- Keeps a servo's circuit board from shorting on the aluminium cover beneath it.
- Datum: the cover's flat floor at z = 0, x along the body.
- The floor is 6.2 mm wide. It ends at the edge of the motor's well at x = -2.4 and at a rubber grommet at x = 6.0.
- The board's underside is at z = 2.5, and its tallest part hangs 2.0 below it.
- Up to 8.4 V; wing air of -10 to 60 °C, plus the board's own warmth.
- It must stay put while the cover is fitted from below.
- 10,000 a year.

There is 0.5 mm between the tallest part and the floor, so the insulation has to be thin. PET 0.1 thick leaves 0.4 of air and is ample for 8.4 V.

It is cut on a steel-rule die from self-adhesive strip, so it needs no clips and can't slide as the cover goes on.

The outline is 7.9 × 5.8. That stops 0.2 short of each side wall, 0.4 short of the motor's well and 0.1 short of the grommet, so no edge is forced to curl up. The corners are rounded to 1.5, which gives them less tendency to lift than sharp ones.

The model, in build123d:

```python
"""Insulating film. Origin: the middle of its underside, which lies at x = 1.95 on the cover's floor."""

from build123d import *

FILM_T, FILM_X0, FILM_X1, FILM_W, FILM_R = 0.1, -2, 5.9, 5.8, 1.5

with BuildPart() as part:
    with BuildSketch():
        RectangleRounded(FILM_X1 - FILM_X0, FILM_W, FILM_R)
    extrude(amount=FILM_T)

result = part.part
```
